This is the palm-side half of a prosthetic forearm's casing. It helps carry the hand and holds the user's controls.

Datum: forearm axis at the wrist seam; z up, x toward the back.
- Other half: meets it at x 4.5. Shared outside radius: 24 at z 0, 27.9 at −46, 31 at −75, 33.3 at −110, 34.5 at −190.
- Wrist housing, radius 20.5, z 0 to −16, widening to a flange of radius 22, z −18 to −29; motor plate, radius 24, z −44 to −47. Each can press on the casing with up to 160 N toward palm or back.
- End plate: radius 31.6, top face at z −186; the casing stands on it.
- Inner frame: face at x 6. M3 screws come through it at y ±19, z −57 and y ±23.5, z −174, and end at x 0.
- Controls near z −154: rocker switch (cut-out 19.2 × 13), M7 button, M8 power socket; none may stand proud by more than 0.5 mm. Above the face they are mounted on, the switch's rocker rises 4.9 mm at its highest, the button 8 and the socket 2.
- Charger board: two M3 holes 22 mm apart, centred at z −112, back face at x −26.

Dry indoor use. Yearly need: 5.

Five a year rules out a mould, so the shell is filament printed in ABS with a 2.3 mm wall. It stands on its wide end to print.

Two pads inside carry the hand. The upper one, 22 mm wide and 4 mm high, meets the housing with 0.1 mm of play: 160 N / 88 mm² = 1.8 MPa. The lower one grips 1.8 mm of the motor plate's edge, at about 4 MPa. Both have 45° undersides, which print without support. A ledge from radius 29.8 stands on the end plate.

Four 8 mm pillars reach the frame's face and hold brass inserts for the closing screws. They are tied sideways into the wall.

The controls sit on a flat 2 mm panel, sunk to 24.5 mm from the axis where the outside radius is 34.4. Button and socket therefore stay inside the outline, and the highest corner of the switch's rocker lies about level with it. Two more bosses hold the charger.

The part in FreeCAD (millimetres):

```python
"""Forearm palm shell."""

import FreeCAD as App
import Part
from FreeCAD import Vector

WRIST = 190  # ring seam above the forearm's lower end
WALL = 2.3  # hand and forearm shells
SEAM_X = 4.5
SEAM_GAP = 0.2
RING_GAP = 0.5  # between the turning hand and the forearm
INSERT_D = 4
INSERT_L = 4
HOUSING_R = 20.5
HOUSING_L = 29
STANDOFF_L = 15
PLATE_R = 24
PLATE_T = 3
PLATE_Z = -HOUSING_L - STANDOFF_L - PLATE_T
FOREARM_ROWS = [(-WRIST, 34.5), (-155, 34.4), (-110, 33.3), (-75, 31), (-46, 27.9), (-22, 25.1), (0, 24)]
SPINE_X = (6, 8.6)
FOREARM_SCREWS = [(s * y, z) for y, z in ((19, -57), (23.5, -174)) for s in (-1, 1)]
END_T = 4
SEAT_PLAY, SEAT_HALF_W, LEDGE_R, LEDGE_T = 0.1, 11, 29.8, 2.4
PANEL_X, PANEL_Z, PANEL_H, PANEL_T = -24.5, -154, 22, 2
SWITCH_Y, BUTTON_Y, JACK_Y, SWITCH_CUT = -12.5, 2.5, 15, (19.4, 13)
MODULE_SCREW = 11
CHARGER_X, CHARGER_Z = -26, -112


def rod(at, along, d, length):
    return Part.makeCylinder(d / 2, length, Vector(*at), Vector(*along))


def slab(xs, ys, zs):
    size = [abs(b - a) for a, b in (xs, ys, zs)]
    return Part.makeBox(*size, Vector(min(xs), min(ys), min(zs)))


def turned(points):
    """Revolves the profile (radius, z) about z."""
    corners = [Vector(r, 0, z) for r, z in points]
    face = Part.Face(Part.makePolygon(corners + corners[:1]))
    return face.revolve(Vector(0, 0, 0), Vector(0, 0, 1), 360)


END_TOP = END_T - WRIST
CHARGER_SCREWS = [CHARGER_Z + s * MODULE_SCREW for s in (-1, 1)]


def forearm_skin(wall):
    points = [Vector(r - wall, 0, z) for z, r in FOREARM_ROWS]
    flank = Part.BSplineCurve()
    flank.interpolate(points)
    rest = Part.makePolygon([points[-1], Vector(0, 0, 0), Vector(0, 0, -WRIST), points[0]])
    face = Part.Face(Part.Wire([flank.toShape()] + rest.Edges))
    return face.revolve(Vector(0, 0, 0), Vector(0, 0, 1), 360)


def forearm_half(way, fittings):
    """One side of the forearm's wall, with the fittings that stand inside it."""
    skin, room, wall = forearm_skin(0), forearm_skin(WALL), forearm_skin(WALL / 2)
    # the shells carry the hand's weight: they hold the rotator at two heights and stand on the end plate
    rings = []
    for r, top, land in ((HOUSING_R + SEAT_PLAY, -2, 4), (PLATE_R + SEAT_PLAY, PLATE_Z + PLATE_T, 1.8)):
        rings.append(turned([(r, top), (r + 5, top), (r + 5, top - land - 5), (r, top - land)]))
    rings.append(turned([(LEDGE_R, END_TOP), (40, END_TOP), (40, END_TOP + LEDGE_T), (LEDGE_R, END_TOP + LEDGE_T)]))
    seats = rings[0].multiFuse(rings[1:])
    seats = seats.common(slab((-50, 50), (-SEAT_HALF_W, SEAT_HALF_W), (-WRIST, 0)))

    half = skin.cut(room)
    half = half.fuse(seats.common(wall)).removeSplitter()
    half = half.cut(slab((SEAM_X + way * SEAM_GAP / 2, -way * 50), (-50, 50), (-WRIST, 0)))
    half = half.cut(slab((-50, 50), (-50, 50), (-RING_GAP / 2, 0)))
    return half.fuse(fittings.common(wall)).removeSplitter()


low, high = PANEL_Z - PANEL_H / 2, PANEL_Z + PANEL_H / 2
fittings = []
for y, z in FOREARM_SCREWS:
    fittings.append(rod((SPINE_X[0], y, z), (-1, 0, 0), 8, 40))
    fittings.append(slab((-40, SEAM_X - 1), (y, 2 * y), (z - 4, z + 4)))
fittings.append(slab((-40, PANEL_X + PANEL_T), (-40, 40), (low - 2, high + 2)))
for z in CHARGER_SCREWS:
    fittings.append(rod((CHARGER_X, 0, z), (-1, 0, 0), 8, 10))
half = forearm_half(-1, fittings[0].multiFuse(fittings[1:]).removeSplitter())

shell = half.cut(slab((-40, PANEL_X), (-40, 40), (low, high)))
switch_h, switch_w = SWITCH_CUT
shell = shell.cut(
    slab(
        (PANEL_X - PANEL_T, PANEL_X + PANEL_T),
        (SWITCH_Y - switch_w / 2, SWITCH_Y + switch_w / 2),
        (PANEL_Z - switch_h / 2, PANEL_Z + switch_h / 2),
    )
)
for y, d in ((BUTTON_Y, 7.2), (JACK_Y, 8.2)):
    shell = shell.cut(rod((PANEL_X, y, PANEL_Z), (1, 0, 0), d, PANEL_T))
for y, z in FOREARM_SCREWS:
    shell = shell.cut(rod((SPINE_X[0], y, z), (-1, 0, 0), INSERT_D, 7.5))
for z in CHARGER_SCREWS:
    shell = shell.cut(rod((CHARGER_X, 0, z), (-1, 0, 0), INSERT_D, INSERT_L + 1))

result = shell
Part.show(result)
```
